Please design the bottom of the pedestal that carries a spray robot through the middle of its turning carousel. The datum is the top face of a fixed spacer ring, 285 mm outside and 195 mm inside.

Eight M12 screws on a 240 mm circle pass down through your part and the spacer into the bearing below. The spacer must also centre it. On top stands a welded drum, 457 mm outside with a 6 mm wall. Leads of 12, 20 and 12 mm rise through the middle.

The carousel turns close by: its hub lies 21.6 mm below the datum, with a 325 mm bore that leaves the bearing's top bare round the spacer, and a ring gear of 500 mm bore reaches 3.8 mm above it.

The robot weighs 375 kg and stands 260 mm off centre. With the arm stretched and accelerating, allow 2.5 kN m of tilting. Washing water may get into the drum. Forty a year.

This is a flat disc, so it is laser cut from 19 mm S235 plate and drilled.

At 2.5 kN m the worst screw sees 4M / (n × d) = 4 × 2,500 / (8 × 0.24) = 5.2 kN, which is light work for an M12. The thick plate spreads that load between the 240 mm screw circle and the 457 mm drum.

The disc is 477 mm across. That leaves a 10 mm ledge outside the drum for the weld, and 11.5 mm to the turning ring gear.

A recess 2 mm deep in the underside fits over the spacer with 0.04 mm of play and centres the pedestal. It is milled after the drum is welded on, because welding pulls the plate.

A 190 mm hole passes the leads. It also drains the flat floor, down through the spacer and the bearing's bore.

It is the only drain. Holes between spacer and drum would drop water on the turning hub. The ring gear would dam it there, so it would run inward over the edge of the hub's 325 mm bore and onto the bearing.

CAD program (CadQuery, mm):

```python
"""Pedestal floor. Its underside is z = 0, 2 mm below the spacer's top face; the drum stands on its upper face."""

import cadquery as cq

PLAY = 0.04
LEAD_IN = 0.5
PLATE_19 = 19.05
CAROUSEL_RING_INNER_PCD = 240
SPACER_D = 285
SPACER_SINK = 2
CENTRE_WAY = 190  # for the leads, and the floor's only drain: further out, water would drop on the hub
DRUM_D = 457
DRUM_FLOOR_D = DRUM_D + 20

result = (
    cq.Workplane("XY")
    .circle(DRUM_FLOOR_D / 2)
    .extrude(PLATE_19)
    # the spacer's seat, with its lead-in
    .faces("<Z")
    .workplane()
    .circle((SPACER_D + PLAY) / 2)
    .cutBlind(-SPACER_SINK)
    .faces("<Z")
    .edges(cq.selectors.RadiusNthSelector(0))
    .chamfer(LEAD_IN)
    # upper bolts
    .faces(">Z")
    .workplane()
    .polarArray(CAROUSEL_RING_INNER_PCD / 2, 0, 360, 8)
    .hole(13.5)
    .faces(">Z")
    .workplane()
    .hole(CENTRE_WAY)
)
```
